This cover closes the front of a cast aluminium camera base that turns outdoors. It comes off to reach a circuit board.

Measure from the base's flat front face: width from its centre line, length up the face from its lower edge. The face leans back 21°.

- The opening's rim is 148 mm wide and 202 mm long, with a rubber gasket squeezed to 0.8 mm.
- Four M4 threads at ±64 mm, 22 and 170 mm up.
- The board's leads stand up to 28 mm out of the face, from 90 to 175 mm up.
- The drive that turns the base stands up to 36 mm out of the face, from 21 to 108 mm up and within 53 mm of the centre line.
- Arms of the camera head turn at 78 mm either side. Its cross plate, 72 mm from the tilt axis, leans forward by up to 30°. That axis lies 143 mm up and 30 mm behind the face.
- A rating plate of 75 × 30 mm needs an upright flat in front.

No load beyond knocks. 100 a year.

The cover continues the base's outline, so I cast it in the same A356, in sand, with 1.1° of draft toward both sides. Only the sealing face, the screw holes and their wells are milled. The wall is 4 mm.

Over the leads the inside is about 43 mm deep at the lower end and 29 mm at the upper, which clears them. The drive reaches its 36 mm at 85 mm up, where the inside is 43 mm deep, so 7 mm are left. The top edge has a 52 mm radius: it keeps the cover within about 70.5 mm of the tilt axis where the cross plate leans over it at 72 mm. That is the tightest place, so the casting is to be checked there.

Each screw goes down a well 8.5 mm wide inside a 16 mm column, and its head clamps 4.2 mm of metal right at the gasket. The wells stay outside the sealed room. They slope up and outward by 21°, so in plain round wells rain would stand 5 to 7 mm deep round the screws. Each well is therefore open to the near side, down to its floor, and the rain runs out there. The column keeps its full width up to the side wall, which leaves 3.75 mm of metal between well and room; a round column would leave only 1 mm where it meets the wall. Until its well is milled, a column is solid, 16 mm thick on a 4 mm wall, so the foundry is to set a chill at each of the four against shrinkage.

The rating plate gets a raised pad, 80 mm wide and at least 32 mm high, 7 mm proud at the middle. If solid, it would be 11 mm thick on a 4 mm wall, and would shrink in the sand mould unless it were chilled. So it is hollow behind, 7 mm deep at the middle, which leaves about 4 mm of metal all over.

The part in build123d (millimetres):

```python
"""Pan cover.

z is measured up from the ground, and x backward from the upright axis on which the base turns.
SEAM is the base's front face, with its origin in the middle of the lower edge.
The pan body is the base and its cover together.
"""

import functools
import math
from build123d import *

ADD = Mode.ADD
CUT = Mode.SUBTRACT
SIDES = (1, -1)
CLEAR = {3: 3.4, 4: 4.5, 5: 5.5, 6: 6.6, 8: 9}  # clearance holes to ISO 273
DRAFT = 1.1


def grid(dx, dy, centre=(0, 0)):
    """The four corners of a rectangular pattern."""
    return [(centre[0] + s * dx / 2, centre[1] + t * dy / 2) for s in SIDES for t in SIDES]


def both_halves(half):
    """A symmetric outline from the corners of its right half."""
    return half + [(-u, *rest) for u, *rest in half[::-1] if u]


PAN_Z = 634
PAN_HALF = 74
PAN_EDGE = 8
COVER_WALL = 4
PAN_KNEE, PAN_BROW, PAN_BEVEL, PAN_CROWN = (-76, 720), (-23, 822), (62, 55), 1
PAN_SIDE = [(PAN_KNEE[0], PAN_Z, 10), (68, PAN_Z, 12), (87, 688, 30), (87, PAN_BROW[1], 64), (*PAN_BROW, 52), (*PAN_KNEE, 14)]
LABEL_Z, LABEL_ROWS = 690, [(-1, 46, 25), (8, 40, 16)]  # pad for the rating plate: distance in front of PAN_KNEE, half width, half height
SEAM_X, SEAM_LEAN, SEAM_GAP, COVER_GRIP, COVER_SCREWS = -58, 21, 0.8, 5, grid(128, 148, (0, 96))
SEAM = Plane((SEAM_X, 0, PAN_Z), x_dir=(0, -1, 0), z_dir=(-math.cos(math.radians(SEAM_LEAN)), 0, math.sin(math.radians(SEAM_LEAN))))
COVER_FACE = Plane((PAN_KNEE[0], 0, PAN_KNEE[1]), x_dir=(0, -1, 0), z_dir=(PAN_KNEE[1] - PAN_BROW[1], 0, PAN_BROW[0] - PAN_KNEE[0]))


def at_x(x):
    """A plane across x that is drawn in (y, z) and looks toward +x."""
    return Plane.YZ.offset(x)


def at_y(y):
    """A plane across y that is drawn in (x, z) and looks toward -y."""
    return Plane.XZ.offset(-y)


def inset(corners, by, least=3):
    """A convex, counter-clockwise outline moved inward."""
    moved = []
    for before, here, after in zip(corners[-1:] + corners, corners, corners[1:] + corners):
        a, b = (Vector(*here[:2]) - Vector(*before[:2])).normalized(), (Vector(*after[:2]) - Vector(*here[:2])).normalized()
        way = Vector(-a.Y - b.Y, a.X + b.X) * (by / (1 + a.dot(b)))
        moved.append((here[0] + way.X, here[1] + way.Y, here[2] and max(here[2] - by, least)))
    return moved


def outline(corners, plane=Plane.XY):
    """A sketch through corners (u, v) or (u, v, radius)."""
    if sum(a[0] * b[1] - a[1] * b[0] for a, b in zip(corners, corners[1:] + corners)) < 0:
        corners = corners[::-1]
    with BuildSketch(plane) as sketch:
        Polygon(*[c[:2] for c in corners], align=None)
        for u, v, radius in (c for c in corners if len(c) > 2 and c[2]):
            fillet(sketch.vertices().sort_by_distance((u, v, 0))[0], radius)
    return sketch.sketch


def rounds(plane, points, d, length, mode=ADD):
    """Round bosses that stand on a plane; a negative length goes behind it."""
    with BuildSketch(plane) as sketch:
        with Locations(*points):
            Circle(d / 2)
    extrude(sketch.sketch, length, dir=plane.z_dir, mode=mode)


def holes(plane, points, d, depth):
    rounds(plane, points, d, depth, CUT)


@functools.cache
def pan_body(t=0):
    """The pan body's outside, or what lies t under it."""
    with BuildPart() as body:
        fall = (PAN_HALF - t) * math.tan(math.radians(DRAFT))
        loft([outline(inset(PAN_SIDE, t - PAN_CROWN), at_y(0)), outline(inset(PAN_SIDE, t - PAN_CROWN + fall), at_y(PAN_HALF - t))], ruled=True)
        fillet(body.edges().group_by(Axis.Y)[-1], PAN_EDGE - t)
        split(bisect_by=Plane(Pos(PAN_BEVEL[0], PAN_HALF, 0) * Rot(0, 0, PAN_BEVEL[1]) * Plane.YZ.location).offset(-t), keep=Keep.BOTTOM)
        mirror(about=Plane.XZ)
    return body.part


def cover_body(t):
    """The pan body with the facets of its cover."""
    with BuildPart() as body:
        add(pan_body(t))
        front = Plane((PAN_KNEE[0], 0, PAN_KNEE[1]), x_dir=(0, -1, 0), z_dir=(-1, 0, 0))
        for face, half, lean in ((front, 54, 33), (COVER_FACE, 53, 48)):
            for s in SIDES:
                split(bisect_by=Plane(face.location * Pos(s * half, 0) * Rot(0, s * lean, 0)).offset(-t), keep=Keep.BOTTOM)
    return body.part


def label_pad(t=0):
    """The pad for the rating plate, or the hollow behind it that leaves a wall of about t."""
    with BuildPart() as pad:
        rows = [(half - t / 2, rise - t / 2, out - t) for out, half, rise in LABEL_ROWS]
        loft([outline(both_halves([(0, LABEL_Z - rise - 1.3), (half, LABEL_Z - rise, 4), (half, LABEL_Z + rise, 4), (0, LABEL_Z + rise + 1.3)]),
                      at_x(PAN_KNEE[0] - out)) for half, rise, out in rows], ruled=True)
    return pad.part


def screw_slots(plane, width, length):
    """Cuts a round-ended slot at each screw, which runs out through the near side."""
    with BuildSketch(plane) as sketch:
        for u, v in COVER_SCREWS:
            with Locations((u, v)):
                Circle(width / 2)
            with Locations((u + math.copysign(width, u), v)):
                Rectangle(2 * width, width)
    extrude(sketch.sketch, length, dir=plane.z_dir, mode=CUT)


def cover_room():
    with BuildPart() as room:
        add(cover_body(COVER_WALL))
        add(label_pad(COVER_WALL))
        screw_slots(SEAM.offset(-5), 16, 45)  # leaves the screws' columns, joined to the side walls
    return room.part


def cover_outside():
    with BuildPart() as body:
        add(cover_body(0))
        add(label_pad())
    return body.part


with BuildPart() as cover:
    add(cover_outside())
    add(cover_room(), mode=CUT)
    split(bisect_by=SEAM.offset(SEAM_GAP), keep=Keep.TOP)
    holes(SEAM, COVER_SCREWS, CLEAR[4], COVER_GRIP)
    screw_slots(SEAM.offset(COVER_GRIP), 8.5, 40)  # wells, open to the sides so that rain runs out

result = cover.part
```
